Hang a scanning sonar under our underwater vehicle. Heights are from the hull's axis, y aft from midships.

You bolt up against M3 points at height -63: x = ±26, y = -17 and 28. The sonar, 310 g, is 83 mm across with its axis at y = 26, and reaches from -79 down to -133; its cable gland rises to -71. Its three M4 threads face aft at y = 68: x = ±22 at -111, and x = 0 at -123. A zinc block that protects the hull from corrosion lies on top, with M4 countersunk screws coming down at x = 0, y = -1 and 39; they stand 5 mm out of the block, and nothing can be held beneath them.

A 15 N payload may hang here. Set down on deck, the vehicle rests 60 N on the sonar. Salt water, 3,000 a year.

The fixings lie in two planes at right angles, so one folded angle joins them: 5052-H32, laser cut, bent once and anodised. The finish is masked where the zinc's protective current has to pass.

The worst load is the vehicle standing on the sonar. Its 60 N act 44 mm from the upright, and on a section 64 mm wide and 4 thick that is 60 x 44 / 171 = 15 MPa. Strength would allow less. The 4 mm are there for the zinc block's screws, which need threads in the plate itself because no nut can be held below.

The plate's underside is at -67, 4 mm above the cable gland. The upright ends at -132.5, half a millimetre short of the sonar's floor, so it doesn't scrape the deck. Its lower corners are rounded by 18 mm against snagging. The inside bend radius is 6 mm, the one and a half thicknesses that handbooks ask for with 5052-H32 this thick. One thickness, 4 mm, would be 2 mm too tight, and the bend might crack. The outside radius is 10, and the bend reaches down to -73, still 6 mm above the sonar's top.

The model, in CadQuery:

```python
"""Sonar bracket. An angle under the lower rails; z is measured from the hull's axis."""

import cadquery as cq

AXIS_HEIGHT = 133
RAIL_X = 26
RAIL_PITCH = 45
SADDLE_Y = -17
SADDLE_TOP = 63
SONAR_Z = (-AXIS_HEIGHT, -100, -79)
SONAR_BOSSES = [(22, -111), (-22, -111), (0, -123)]
BRACKET_T, BRACKET_R, BRACKET_W, BRACKET_Y, BRACKET_FOOT_R, BRACKET_NOSE_R = 4, 6, 64, (-24, 68), 18, 5
BRACKET_FOOT = SONAR_Z[0] + 0.5
TRIM_Y = 19
TRIM_HOLES = (-20, 20)
BRACKET_TOP = -SADDLE_TOP
BRACKET_HOLES = [(side * RAIL_X, y) for y in (SADDLE_Y, SADDLE_Y + RAIL_PITCH) for side in (1, -1)]
TRIM_SCREWS = [(0, TRIM_Y + y) for y in TRIM_HOLES]

(y0, y1), under = BRACKET_Y, BRACKET_TOP - BRACKET_T
bracket = (
    cq.Workplane("YZ")
    .moveTo(y0, under)
    .lineTo(y1 - BRACKET_R, under)
    .tangentArcPoint((y1, under - BRACKET_R), relative=False)
    .lineTo(y1, BRACKET_FOOT)
    .lineTo(y1 + BRACKET_T, BRACKET_FOOT)
    .lineTo(y1 + BRACKET_T, under - BRACKET_R)
    .tangentArcPoint((y1 - BRACKET_R, BRACKET_TOP), relative=False)
    .lineTo(y0, BRACKET_TOP)
    .close()
    .extrude(BRACKET_W / 2, both=True)
)
bracket = bracket.edges("|Y and <Z").fillet(BRACKET_FOOT_R)
bracket = bracket.edges("|Z and <Y").fillet(BRACKET_NOSE_R)

top = cq.Workplane("XY", origin=(0, 0, BRACKET_TOP))
bracket = bracket.copyWorkplane(top).pushPoints(BRACKET_HOLES).hole(2 * 1.75)
bracket = bracket.copyWorkplane(top).pushPoints(TRIM_SCREWS).hole(2 * 2)
bracket = (
    bracket.copyWorkplane(cq.Workplane("XZ", origin=(0, y1, 0)))
    .pushPoints(SONAR_BOSSES)
    .hole(2 * 2.3)
)

result = bracket
```
